- Drives one of two toothed sectors that tilt a loaded cradle through 120°.
- Sector: module 6, 98 teeth on the full circle, 20° pressure angle, face 55 mm wide. Centre distance 357 mm.
- Sits on the overhung end of a shaft, on a seat 60 mm across and 59 mm long, against a shoulder of 68 mm. The seat's keyways can be cut to suit.
- A washer of 70 mm on the shaft's end holds it axially.
- From the shoulder, the sector's face spans 2 to 57 mm.
- Torque 1,180 N m rated, 1,710 N m peak, in both directions, at about 1.5 rpm.
- Open to dust, greased by hand.
- 80 a year.

Centre distance and module leave 2 × 357 / 6 − 98 = 21 teeth, a pitch diameter of 126 mm. At the peak the teeth carry 1,710 / 0.063 = 27 kN. Over 55 mm of face that is about 250 MPa at the root, so I use 42CrMo4, hobbed and then induction-hardened for the dusty mesh.

The pinion is 60 mm wide. It covers the sector's face with 2 and 3 mm to spare, and stands 1 mm past the shaft's end, so the washer clamps the pinion and not the shaft.

Two opposite keyways take keys of 18 × 11 × 56. At rated torque the keys bear 39,300 / (2 × 4 × 56) = 88 MPa. A single key would see twice that. About 20 mm of steel remains between the keyways' corners and the tooth roots. The teeth are thinned by 0.25 mm for backlash, and the bore is ground after hardening.

The model, in FreeCAD:

```python
"""Sector pinion."""

import math
import FreeCAD as App
import Part
from FreeCAD import Vector

SIDES = (1, -1)  # right, left
KEY = {40: (12, 8, 5, 3.3), 50: (14, 9, 5.5, 3.8), 55: (16, 10, 6, 4.3), 60: (18, 11, 7, 4.4)}  # DIN 6885 by shaft: width, height, depth in shaft, in hub
BREAK, KEY_CORNER = 1, 0.5  # lead-in of turned pieces; radius in a hub's keyway


def polar(radius, angle):
    return Vector(radius * math.cos(math.radians(angle)), radius * math.sin(math.radians(angle)), 0)


BIG_M = 6
SECTOR_PINION_Z = 21
BACKLASH = 0.25  # off each tooth
SECTOR_PINION_W = 60
SECTOR_PINION_BORE = 60


def spline(points):
    curve = Part.BSplineCurve()
    curve.interpolate(points)
    return curve.toShape()


def toothed(module, teeth):
    """A spur gear's face as the hob leaves it: 20 degree involutes that run into the root. A tooth lies on +x."""
    pitch, angle, tip = module * teeth / 2, math.radians(20), 0.3 * module
    sunk, half_gap = 1.25 * module - tip, math.pi * module / 4 + BACKLASH / 2
    flat = max(half_gap - sunk * math.tan(angle) - tip / math.cos(angle), 0.05)

    def cut_by(x, y, roll):
        return math.hypot(x, y), math.degrees(math.pi / teeth - math.atan2(x, y) + roll / pitch)

    normals = [math.radians(a) for a in (90, 60, 40, 28, 20)]
    flank = [cut_by(sunk / math.tan(n) + tip * math.cos(n), pitch - sunk - tip * math.sin(n), sunk / math.tan(n) - flat) for n in normals]
    low = -(sunk + tip * math.sin(angle))
    high = math.sin(angle) * (math.sqrt((pitch + module) ** 2 - (pitch * math.cos(angle)) ** 2) - pitch * math.sin(angle))
    for h in (low + (high - low) * k / 6 for k in range(2, 7)):
        flank.append(cut_by(-h / math.tan(angle), pitch + h, -h / math.tan(angle) - half_gap - h * math.tan(angle)))
    edges = []
    for middle in (360 * k / teeth for k in range(teeth)):
        rise, fall = [polar(r, middle - a) for r, a in flank], [polar(r, middle + a) for r, a in flank[::-1]]
        onward = polar(flank[0][0], middle + 360 / teeth - flank[0][1])
        edges += [spline(rise), Part.Arc(rise[-1], polar(pitch + module, middle), fall[0]).toShape(),
                  spline(fall), Part.LineSegment(fall[-1], onward).toShape()]
    return Part.Face(Part.Wire(edges))


def gear(module, teeth, width, bore, ways):
    key_w, _, _, key_depth = KEY[bore]
    wheel = toothed(module, teeth).extrude(Vector(0, 0, width))
    wheel = wheel.cut(Part.makeCylinder(bore / 2, width))
    wheel = wheel.cut(Part.makeCone(bore / 2 + BREAK, bore / 2, BREAK))
    wheel = wheel.cut(Part.makeCone(bore / 2, bore / 2 + BREAK, BREAK, Vector(0, 0, width - BREAK)))
    reach = bore / 2 + key_depth
    for way in ways:
        keyway = Part.makeBox(reach, key_w, width, Vector(min(0, way * reach), -key_w / 2, 0))
        keyway = keyway.makeFillet(KEY_CORNER, [e for e in keyway.Edges if e.BoundBox.ZLength > width / 2])
        wheel = wheel.cut(keyway)
    return wheel


SECTOR_PINION = (BIG_M, SECTOR_PINION_Z, SECTOR_PINION_W, SECTOR_PINION_BORE, SIDES)

result = gear(*SECTOR_PINION)
Part.show(result)
```
